The drying squeegee of a floor robot trails on a plate that swings about an upright pin.

Datum: floor midway between the drive wheels; x left, y aft, z up.

- Swing pin: 16 mm shoulder screw, M12, at x 0, y 378, seated at z 61. A like screw at x 73, y 394 limits the swing.
- Centring spring's post: M6 at x 0, y 525.
- Squeegee beam: hangs on two M8 hand knobs at x ±100, y 566, with its top at z 50; spacers round the knobs' studs fill the gap that is left. If the beam catches on something while the robot drives ahead, it must come free aft without damage.
- Suction stub: 38 mm across, rising from the beam at x 0, y 574.
- Two support wheels, 50 mm in diameter, outside x ±150 on M8-threaded axles at y 485, z 27. They carry about 85 N together.
- Wet with dirty water.
- 300 a year.

Everything but the wheels meets the plate at one level, so a flat plate with its top at z 61 does most of the work, and two ears bent down at x ±150 hold the wheels. I cut it from 5 mm S235 and powder coat it. At 85 N the ears are hardly stressed. The thickness is there for threads: both M12 holes, the spring post's M6 and the axles' M8 are tapped in the plate and backed by locking nuts.

The knobs sit in 9 mm slots that run out through the rear edge. Friction holds the beam in normal work. When it snags, it slides out aft and can be pushed back in. The same slots let the squeegee come off once the knobs are loosened.

The rear edge is recessed round the suction stub so that the stub can leave aft with the beam. The ears are only 34 mm long and end at z 11.

CAD program (build123d, mm):

```python
"""Squeegee carrier."""

import math
from build123d import *

SIDES = (1, -1)  # left, right
STEEL_T = 5
BLADE_FOLD = 2
STUB_Y = 574
KNOB_AT = (100, 566)
CARRIER_Z, CARRIER_X = 61, 150  # its top face and its ears
TRAIL_Y = 485
TRAIL_D = 50
TRAIL_AXLE = [(TRAIL_Y, TRAIL_D / 2 + BLADE_FOLD)]
SWING_Y = 378
SWING_STOP_R = 75
SWING_STOP_ANGLE = 12
SPRING_Y = (430, 525)
CLEAR = {3: 3.4, 4: 4.5, 5: 5.5, 6: 6.6, 8: 9}
PIVOT_HOLE = 8  # tapped for a 10 mm shoulder screw, which a nut behind the plate locks


def polar(radius, angle, at=(0, 0)):
    return at[0] + radius * math.cos(math.radians(angle)), at[1] + radius * math.sin(math.radians(angle))


def both_sides(half):
    """The corners of a symmetric outline, from those on its +x side."""
    return [*half, *((-x, *rest) for x, *rest in reversed(half) if x)]


def outline(corners):
    """A face through corners (x, y) or (x, y, radius)."""
    turns = []
    for before, corner, after in zip([corners[-1], *corners], corners, [*corners[1:], corners[0]]):
        p, radius = Vector(*corner[:2]), corner[2] if len(corner) > 2 else 0
        a, b = (Vector(*before[:2]) - p).normalized(), (Vector(*after[:2]) - p).normalized()
        half = math.radians(a.get_angle(b)) / 2
        turns.append([p + a * (radius / math.tan(half)), p + (a + b).normalized() * (radius / math.sin(half) - radius), p + b * (radius / math.tan(half))] if radius else [p])
    edges = []
    for turn, following in zip(turns, [*turns[1:], turns[0]]):
        edges += [Edge.make_three_point_arc(*turn)] if len(turn) > 1 else []
        edges.append(Edge.make_line(turn[-1], following[0]))
    face = Face(Wire(edges))
    return face if face.normal_at().Z > 0 else -face


def folded(path, thickness, radius=0):
    """The section of a bent sheet along its middle line; a corner may give its own inside radius."""
    points = [Vector(*p[:2]) for p in path]
    ways = [(b - a).normalized() for a, b in zip(points, points[1:])]
    skins = {1: [], -1: []}
    for corner, p, a, b in zip(path, points, [ways[0], *ways], [*ways, ways[-1]]):
        mitre, turn = Vector(-a.Y - b.Y, a.X + b.X) * (thickness / 2 / (1 + a.dot(b))), a.cross(b).Z
        for side, skin in skins.items():
            q, inside = p + mitre * side, corner[2] if len(corner) > 2 else radius
            skin.append((q.X, q.Y, 0 if abs(turn) < 1e-9 else inside + thickness * (turn * side < 0)))
    return outline(skins[1] + skins[-1][::-1])


def pad(face, plane, start, end, mode=Mode.ADD):
    """Extrudes a face, drawn in a plane, from start to end along the plane's normal."""
    extrude(plane.offset(start) * face, amount=end - start, dir=plane.z_dir, mode=mode)


def holes(plane, points, d, reach=12):
    """Holes through what lies within reach of the plane."""
    with Locations(plane), Locations(*points):
        Cylinder(d / 2, 2 * reach, mode=Mode.SUBTRACT)


def swing_stop(angle=0):
    return polar(SWING_STOP_R, SWING_STOP_ANGLE + angle, (0, SWING_Y))


x, z, rear = CARRIER_X - STEEL_T / 2, CARRIER_Z - STEEL_T / 2, KNOB_AT[1] + 16
top = Plane.XY.offset(CARRIER_Z)
with BuildPart() as carrier:
    with BuildSketch(top):
        add(outline(both_sides([(80, SWING_Y - 18, 14), (x - 18, TRAIL_Y - 30, 10), (x - 18, rear, 8), (45, rear, 8), (28, STUB_Y - 32, 15)])))
        with Locations(*[(side * KNOB_AT[0], KNOB_AT[1] + 15) for side in SIDES]):
            SlotCenterToCenter(30, CLEAR[8], rotation=90, mode=Mode.SUBTRACT)  # open, so that the beam breaks away
    extrude(amount=-STEEL_T)
    pad(folded(both_sides([(x, 11), (x, z)]), STEEL_T, STEEL_T), Plane.XZ, -TRAIL_Y - 17, -TRAIL_Y + 17)  # ears for the support wheels
    holes(Plane.YZ, TRAIL_AXLE, PIVOT_HOLE, reach=CARRIER_X + 1)
    holes(top, [(0, SWING_Y), swing_stop()], 12)
    holes(top, [(0, SPRING_Y[1])], 6)

result = carrier.part
```
